A 10 mm plate carries the clamp of an air grinder on its end edge, and the joint is too shallow to resist tilting; this piece has to stiffen the corner below the plate. With the corner of the plate's underside and the clamp's flat back as zero, one M5 screw comes down through the plate 22 mm back from the clamp and reaches 11.5 mm below it, and two M4 screws come through the clamp 12 and 30 mm down, reaching 11.5 mm past its back, all in one vertical plane. M6 screw heads under the plate leave 12 mm free on either side of that plane. The stone is pushed with up to 40 N, 202 mm below zero, among grit and oil, and 2,500 a year are needed.

The corner has to be held in two directions at right angles, which a triangle does with least metal. I laser-cut it from 10 mm 6061-T6 and tap the edges in a jig.

It runs 62 mm back under the plate and 52 mm down the clamp, with 6 mm toes instead of sharp points. When the stone is pushed away from the plate, the clamp tilts about its top edge, 10 mm above zero. The moment is 40 × 212 = 8,480 N mm. The two M4 screws are 22 and 40 mm from that edge, so the lower one takes 8,480 × 40/(22² + 40²), about 160 N, which is little for M4.

Thickness comes from the threads in the edges: 10 mm leaves 2.5 mm beside the M5 and 3 mm beside the M4. It also passes well between the M6 heads. All threads are 13 mm deep.

CAD program (CadQuery, mm):

```python
"""Gusset. Lies flat: its square corner is the origin, X runs back under the plate and Y down the clamp's back."""

from math import radians, tan
import cadquery as cq

PITCH = {2: 0.4, 3: 0.5, 4: 0.7, 5: 0.8, 6: 1, 8: 1.25, 16: 1.5}
BRACKET_THICK = 10
GUSSET_LENGTH = 62
GUSSET_HEIGHT = 52
GUSSET_TOE = 6
GUSSET_SCREWS = (22, 40)
CLAMP_THREAD = 13


def tapped(d, depth):
    """A blind thread down from z = 0, drilled two pitches deeper."""
    core, floor = (d - PITCH[d]) / 2, depth + 2 * PITCH[d]
    return (
        cq.Workplane("XZ")
        .polyline([(0, 0), (0, -floor - core * tan(radians(20))), (core, -floor), (core, -depth), (d / 2, -depth), (d / 2, 0)])
        .close()
        .revolve(360, (0, 0, 0), (0, 1, 0))
    )


gusset = (
    cq.Workplane("XY")
    .polyline([(0, 0), (GUSSET_LENGTH, 0), (GUSSET_LENGTH, GUSSET_TOE), (GUSSET_TOE, GUSSET_HEIGHT), (0, GUSSET_HEIGHT)])
    .close()
    .extrude(BRACKET_THICK)
)
gusset = gusset.cut(
    tapped(5, 13).rotate((0, 0, 0), (1, 0, 0), 90).translate((GUSSET_SCREWS[0], 0, BRACKET_THICK / 2))
)
clamp_hole = tapped(4, CLAMP_THREAD).rotate((0, 0, 0), (0, 1, 0), -90)
for z in GUSSET_SCREWS:
    gusset = gusset.cut(clamp_hole.translate((0, z - BRACKET_THICK, BRACKET_THICK / 2)))

result = gusset
```
